- Keeps a small air piston's metal off the cylinder wall.
- Bore: 25 mm, hard anodised aluminium, greased.
- Datum: the piston's middle plane. The band sits across it between two shoulders 7.3 mm apart, on two 21 mm seats, each 1 mm wide, at the ends of that gap.
- Between the seats it spans a magnet of 20 mm outside diameter and must not hide it from a switch outside.
- The piston's metal is 24.4 mm across.
- Side load is light, as other guides carry the machine's load. Speed up to 1.5 m/s.
- -10 to 60 °C, never tight in the bore.
- One per cylinder, 1,500 a year.

Acetal slides well on anodised aluminium and lets the magnet's field through. At 1,500 a year I turn it from rod in one holding, as a mould would not pay.

Outside it is 24.8 mm. That is 0.4 more than the piston's metal, so the band touches first. Acetal grows more than the bore: 24.8 x 110e-6 x 40 = 0.11 mm at 60 °C, against 0.02 for the aluminium. Of 0.2 mm of play about 0.11 is left.

The 21.1 mm bore slips over both seats and clears the magnet. The band is 7 mm long, which leaves 0.3 between the shoulders, so clamping the piston never squeezes it. A closed ring is possible because the piston comes apart; a split one would leave a gap in the bearing surface. Chamfers of 0.3 mm on the outer edges help it into the bore.

The model, in OpenSCAD:

```openscad
// Guide band. One end is z = 0, so the piston's middle plane is z = 3.5.

$fn = 96;

LEAD = 0.3;  // chamfer on the outer edges
// still runs free at 80 C
BAND_OD = 24.8;
BAND_ID = 21.1;
BAND_L = 7;
eps = 0.01;

module band() {
    difference() {
        union() {
            cylinder(r1 = BAND_OD / 2 - LEAD, r2 = BAND_OD / 2, h = LEAD);
            translate([0, 0, LEAD])
                cylinder(d = BAND_OD, h = BAND_L - 2 * LEAD);
            translate([0, 0, BAND_L - LEAD])
                cylinder(r1 = BAND_OD / 2, r2 = BAND_OD / 2 - LEAD, h = LEAD);
        }
        translate([0, 0, -eps])
            cylinder(d = BAND_ID, h = BAND_L + 2 * eps);
    }
}

band();
```
